The elbow of a welding robot has an access window on top, and the wire feeder's bracket stands over it. This part shuts the window and lies between bracket and elbow. Positions are (forward, left) in mm from the elbow's axis and midplane.

- Elbow: a flat pad from −18 to 134 forward and 66 to each side. Its window reaches from 8 to 118 forward and from −54 to 14 sideways.
- Bracket: its flat foot covers −42 to 78 sideways and ends at 96 forward.
- Four M6 hold the bracket through this part: (−6,−26), (−6,54), (86,26), (86,54).
- Four M4 threads in the pad are free for this part: (2,−56), (64,−60), (122,−40), (124,24).
- The feeder weighs 10 kg and is shaken at up to 4.5 g.
- Dust must stay out; sealant is allowed. Yearly need: 400.

A flat plate does both jobs, cut by laser from S235. It needs no bend and no machining, because it lies on a milled pad in sealant.

It measures 158 × 160, from −22 to 136 forward and from −68 to 92 sideways. It covers the whole pad. On the left it runs past the pad, so that the bracket's foot, which ends at 78, is supported across its full width.

At 4 mm it stays flat over the 68 mm wide window. Most of the feeder's load doesn't rest on that span: the four M6 pass through the plate into solid metal beside the window, and clamp bracket, plate and elbow together. But the front right part of the bracket's foot lies over the window without a screw, and presses on the plate when the feeder is shaken to the right. 10 kg at 4.5 g are 441 N. They act about 160 mm above the plate, and the left screws are 96 mm from the foot's right edge, so that edge presses with some 740 N. Even in the middle of the span, on a strip only 68 mm wide, this gives 69 MPa, where S235 yields at 235, and bends the plate by 0.06 mm.

The four M4 lie outside the bracket's foot. The window can therefore be shut and sealed first, and stays shut when the feeder is taken off. All holes are plain clearance holes, 6.6 and 4.5, and the corners have a radius of 6.

CAD program (build123d, mm):

```python
"""Top plate. Shuts the elbow's top window under the feeder's bracket; it is set on flange sealant."""

from collections import namedtuple
from build123d import *

ELBOW_RISE = 155
HERE = Location()
LEAD_IN = 0.5
CLEARANCE = {3: 3.4, 4: 4.5, 5: 5.5, 6: 6.6, 8: 9, 10: 11, 12: 12.5}
HEAD = {3: 5.5, 4: 7, 5: 8.5, 6: 10, 8: 13, 10: 16}
Bolts = namedtuple("Bolts", "d length grip at points kind", defaults=[[(0, 0)], "Cap"])
TOP_PAD_Z = ELBOW_RISE + 81
TOP_PLATE, TOP_PLATE_THICK = (-22, 136, -68, 92), 4
TOP_SCREWS = Bolts(4, 12, TOP_PLATE_THICK, Pos(Z=TOP_PAD_Z + TOP_PLATE_THICK), [(2, -56), (64, -60), (122, -40), (124, 24)], "Button")
BRACKET_THICK = 3
BRACKET_SCREWS = Bolts(6, 16, TOP_PLATE_THICK + BRACKET_THICK, Pos(Z=TOP_PAD_Z + TOP_PLATE_THICK + BRACKET_THICK), [(-6, -26), (-6, 54), (86, 54), (86, 26)])


def disc(d, z, at):
    return at * Face(Wire.make_circle(d / 2, Plane.XY.offset(z)))


def bore(d, z0, z1, at=HERE, points=((0, 0),)):
    extrude([disc(d, z0, at * Pos(*p)) for p in points], z1 - z0, mode=Mode.SUBTRACT)


def cleared(bolts, at=HERE, sunk=0):
    """Clearance holes, with counterbores that reach so far above the heads' seat."""
    bore(CLEARANCE[bolts.d], -bolts.grip - LEAD_IN, LEAD_IN, at * bolts.at, bolts.points)
    if sunk:
        bore(HEAD[bolts.d] + 1, 0, sunk, at * bolts.at, bolts.points)


rear, front, right, left = TOP_PLATE
with BuildPart() as plate:
    with BuildSketch():
        with Locations(((rear + front) / 2, (right + left) / 2)):
            RectangleRounded(front - rear, left - right, 6)
    extrude(amount=TOP_PLATE_THICK)
    for screws in (BRACKET_SCREWS, TOP_SCREWS):
        cleared(screws, Pos(Z=-TOP_PAD_Z))

result = plate.part
```
